Children push this piece in by hand to keep a wheel on a toy motor's shaft, and it must let go when the wheel is pulled with 10 to 15 N. The shaft's flats already carry load and torque. Measured outward from the shaft's shoulder, the wheel's round recess has its floor at 4.6 mm and its rim at 5.8 mm, and is 5.2 mm across. A 3.2 x 1.7 mm slot leads from it to a 2.5 x 1.7 mm socket in the shaft. Both narrow ends of the socket open into windows from 4.2 to 5.6 mm behind the shoulder. Nothing may stand above the wheel's face. Used indoors and refitted often; 60,000 a year.

The piece only has to resist a pull, so it is a fork with a cap. The stem is 2.4 x 1.6 mm, and a 0.9 mm slit, 4.4 mm long, divides it into two prongs 0.75 mm thick.

Each prong ends in a bead. Free, they measure 3.1 mm across, so they pass the wheel's slot. In the socket each closes by 0.3 mm, then springs into its window. The strain is about 1.5 x 0.75 x 0.3 / 3.4² = 2.9%, which acetal bears repeatedly.

The beads' holding faces slope, so a firm pull on the wheel closes the prongs again. I estimate 12 N, to be tested. They sit 0.05 mm tight against the windows' edge, which takes up the play.

The cap is 5 mm across and 1.1 mm thick, 0.1 mm below the wheel's face. The injection mould parts through the fork, so beads and slit need no slides.

CAD program (CadQuery, mm):

```python
"""Horn pin. It only keeps the pulley on: the shaft's flats carry the load and the torque."""

import cadquery as cq
from math import radians, tan

T = 3  # thickness of the pulley's disc, which stands on its boss
EDGE_GAP = 0.1  # the socket is this much wider than the stem, and each prong's tip is set in as much
BARB_LAND = 0.05
BARB_RAMP = 55
PRELOAD = 0.05
PULLEY_BOSS = 2.8
CAP_D, CAP_H, CAP_SEAT = 5, 1.1, 1.2
STEM_W, STEM_T, PRONG_GAP, PRONG_L = 2.4, 1.6, 0.9, 4.4  # the horn pin's fork
BEAD, BEAD_Z, BEAD_ROOM = 0.3, 8.6, 1.4  # its beads click into windows this far from the shaft's middle, and let go at 12 N
SHAFT_SHOULDER = 12.8
RUNNING = 0.2
PULLEY_FACE = PULLEY_BOSS + T

seat, half, edge = PULLEY_FACE - CAP_SEAT, STEM_W / 2, (STEM_W + EDGE_GAP) / 2
catch, rise = BEAD_Z - SHAFT_SHOULDER + PRELOAD, 1 / tan(radians(BARB_RAMP))
crown, tip = catch - BEAD * rise, catch + RUNNING - BEAD_ROOM
prong = [(half - EDGE_GAP, tip), (edge + BEAD, crown - 2 * BARB_LAND), (edge + BEAD, crown), (half, catch + (edge - half) * rise), (half, seat)]

stem = cq.Workplane("XZ").polyline(prong + [(-x, z) for x, z in reversed(prong)]).close().extrude(STEM_T / 2, both=True)
slot = cq.Workplane("XZ").center(0, tip).slot2D(2 * PRONG_L, PRONG_GAP, 90).extrude(STEM_T, both=True)
cap = cq.Workplane("XY", origin=(0, 0, seat)).circle(CAP_D / 2).extrude(CAP_H)

result = stem.cut(slot).union(cap)
```
